This part is the backbone of one track of a paddy robot (20 a year): it carries the idler wheels and closes between the two halves of a sealed motor housing. From the motor's axis, x along travel and y up, in mm, it takes end axles at (±183.5, −74), each sliding 5 either way and clamped by M5, with tension blocks on two M4 at (±153, −74 ±7); M6 road axles at (0 and ±84, −92); and 12 mm pillars with M5 ends at (±45, 24) and (±45, −30). The housing's foam seals press on a band from 4 inside to 2 outside a rounded rectangle (x ±106, y −46 to 56, corners rounded 32 at the top and 12 at the bottom), its M4 screws stand at (±33, 62.5), (±76, 62.5), (±112.5, 24), (±112.5, −20), (±88, −52.5) and (±30, −52.5), a 42 mm motor passes through, a sprocket of 52 radius at (0, 127) needs 13 free below it, and 157 N may stand on one end wheel disc, 36 to the side, in mud.

Every interface lies in one plane, so a flat plate does the whole job: 4 mm 6061-T6, laser cut and anodised against wet mud.

The end arms are 26 mm deep. With an axle at full travel, 157 N acts 66.5 mm from the arm's root, which gives 10.4 N m and 23 MPa. The same load on one disc twists the arm with 5.7 N m, about 73 MPa in shear where the tension block's holes leave 17 mm of its depth. Both are well below this alloy's yield, and inner corners are rounded 4 mm.

The middle is cut out to 6 mm inside the housing's rim, which leaves a 2 mm land inside the seal. Two upright bars, 14 mm wide, cross the opening to carry the pillars, and 76 mm stays free between them for the motor and its wiring.

The top edge is scooped to a radius of 66.5 mm about the sprocket, so stones have 14.5 mm to fall through. The end axles get slots 5.2 mm wide, and the road axles get plain holes.

CAD program (build123d, mm):

```python
"""Track frame."""

from build123d import *

CLEAR = {3: 3.4, 4: 4.5, 5: 5.5, 6: 6.6}
WHEELBASE = 367
ROAD_PITCH = 84
END_R, ROAD_R = 50, 32
BELT_T = 5
GROUSER = 1
END_Z, ROAD_Z = GROUSER + BELT_T + END_R, GROUSER + BELT_T + ROAD_R
END_AXLES = [(-WHEELBASE / 2, END_Z), (WHEELBASE / 2, END_Z)]
ROAD_AXLES = [(k * ROAD_PITCH, ROAD_Z) for k in (-1, 0, 1)]
AXLE_BORE = 5.2
FRAME_T, FRAME_HALF, ARM_H, TAB_R, AXLE_HOLE, TENSION_TRAVEL = 4, 122, 26, 11, 6.2, 5
TENSION_X = 153
BLOCK_SCREWS = 14
FRAME_BAR, STONE_GAP = 14, 14.5  # the gap under the belt sprocket lets stones fall through
MOTOR_Z = 130
FLANGE_W = 11
FLANGE_LIP = 6
POD_RIM = (106, -46, 56, 32, 12)
POD_SCREWS = [(s * x, y) for x, y in ((33, 62.5), (76, 62.5), (112.5, 24), (112.5, -20), (88, -52.5), (30, -52.5)) for s in (-1, 1)]
CHAIN_PITCH = 6.35
CHAIN_LINKS = 56
CHAIN_TEETH = 16
CENTRES = (CHAIN_LINKS - CHAIN_TEETH) / 2 * CHAIN_PITCH
PLATE_SCREWS = [(s * 45, y) for y in (24, -30) for s in (-1, 1)]
SPROCKET_TIP = 52


def pod_outline(half, bottom, top, r_top, r_bottom, grow=0):
    with BuildSketch() as outline:
        with Locations((0, (top + bottom) / 2)):
            Rectangle(2 * (half + grow), top - bottom + 2 * grow)
        fillet(outline.vertices().group_by(Axis.Y)[-1], r_top + grow)
        fillet(outline.vertices().group_by(Axis.Y)[0], r_bottom + grow)
    return outline.sketch


def stone_gap():
    """What the frame leaves free under the belt sprocket."""
    with BuildSketch() as gap:
        with Locations((0, CENTRES)):
            Circle(SPROCKET_TIP + STONE_GAP)
    return gap.sketch


def grid_of(pitch_x, pitch_y, x=0, y=0):
    return [(x + a * pitch_x / 2, y + b * pitch_y / 2) for a in (-1, 1) for b in (-1, 1)]


beam_y = END_Z - MOTOR_Z
with BuildPart() as frame:
    with BuildSketch() as plate:
        add(pod_outline(FRAME_HALF - FLANGE_W, beam_y + FLANGE_W, *POD_RIM[2:], grow=FLANGE_W))
        with Locations((0, beam_y + ARM_H)):
            Rectangle(2 * FRAME_HALF, 2 * ARM_H)
        with Locations((0, beam_y)):
            SlotCenterToCenter(WHEELBASE + 2 * TENSION_TRAVEL, ARM_H)
        with Locations(*[(x, z - MOTOR_Z + TAB_R / 2) for x, z in ROAD_AXLES]):
            SlotCenterToCenter(TAB_R, 2 * TAB_R, rotation=90)
        fillet([v for v in plate.vertices() if abs(abs(v.Y - beam_y) - ARM_H / 2) < 0.01 and abs(v.X) <= FRAME_HALF], FRAME_T)
        add(pod_outline(*POD_RIM, grow=-FLANGE_LIP), mode=Mode.SUBTRACT)
        with Locations(*[(x, (POD_RIM[1] + POD_RIM[2]) / 2) for x, _ in PLATE_SCREWS[:2]]):
            Rectangle(FRAME_BAR, POD_RIM[2] - POD_RIM[1])  # the pillars stand on these bars
        add(stone_gap(), mode=Mode.SUBTRACT)
        with Locations(*[(x, z - MOTOR_Z) for x, z in END_AXLES]):
            SlotCenterToCenter(2 * TENSION_TRAVEL, AXLE_BORE, mode=Mode.SUBTRACT)
    extrude(amount=FRAME_T)
    with Locations(*[(x, z - MOTOR_Z) for x, z in ROAD_AXLES]):
        Hole(AXLE_HOLE / 2)
    with Locations(*POD_SCREWS, *grid_of(2 * TENSION_X, BLOCK_SCREWS, y=beam_y)):
        Hole(CLEAR[4] / 2)
    with Locations(*PLATE_SCREWS):
        Hole(CLEAR[5] / 2)

result = frame.part
```
